Keeps fingers away from a fan and a hot cooler while letting cooling air out of a vacuum pump.

- It sits behind a window 154 mm wide and 250 mm high, in the wall of a die-cast box. Measure everything from the window's centre.
- The wall has holes for 4 mm blind rivets at x = ±84 mm, y = 0 and ±132 mm.
- Free space behind the wall: 200 × 285 mm.
- The fan turns about 95 mm behind; cooler fins begin 15 mm behind.
- No opening may exceed 12 mm.
- Up to 0.09 m³/s of warm air passes, so block as little of the window as possible.
- The shop has nobody to file edges by hand.
- Quantity: 2,000 a year.

Woven mesh would need a frame to rivet through. A single punched sheet brings its own rim, so I take 1 mm DC01.

The openings are 8 mm squares at 9.5 mm pitch, under the 12 mm limit, with 1.5 mm webs between them. Sixteen by twenty-six of them fill the window and leave about 69% of it open. At 0.09 m³/s the air passes them at about 3.4 m/s.

The hot fins set this size. Squares of 9.5 mm at 11 mm pitch would leave about 75% of the window open and still keep fingers off the fan, but not off the fins: ISO 13857 asks for 25 mm behind a 9.5 mm square, and the fins begin 15 mm behind, 10 mm too near. For 8 mm squares 15 mm is enough.

The sheet measures 184 × 280 mm. That gives a solid rim with six 4.1 mm rivet holes and still fits the space behind the wall.

Punching leaves burrs on 416 openings, and a sheet this limp would bend in a tumbling barrel. It is brushed by machine on both sides instead, then zinc-plated.

The model, in CadQuery:

```python
"""Guard."""

import cadquery as cq

RIVETS = (168, 132)
RIVET_HOLE = 4.1
GUARD, GUARD_T, MESH, MESH_PITCH, MESH_COUNT = (184, 280), 1, 8, 9.5, (16, 26)

guard = (
    cq.Workplane("XY")
    .rect(*GUARD)
    .rarray(MESH_PITCH, MESH_PITCH, *MESH_COUNT)
    .rect(MESH, MESH)
    .rarray(*RIVETS, 2, 3)
    .circle(RIVET_HOLE / 2)
    .extrude(GUARD_T)
)

result = guard
```
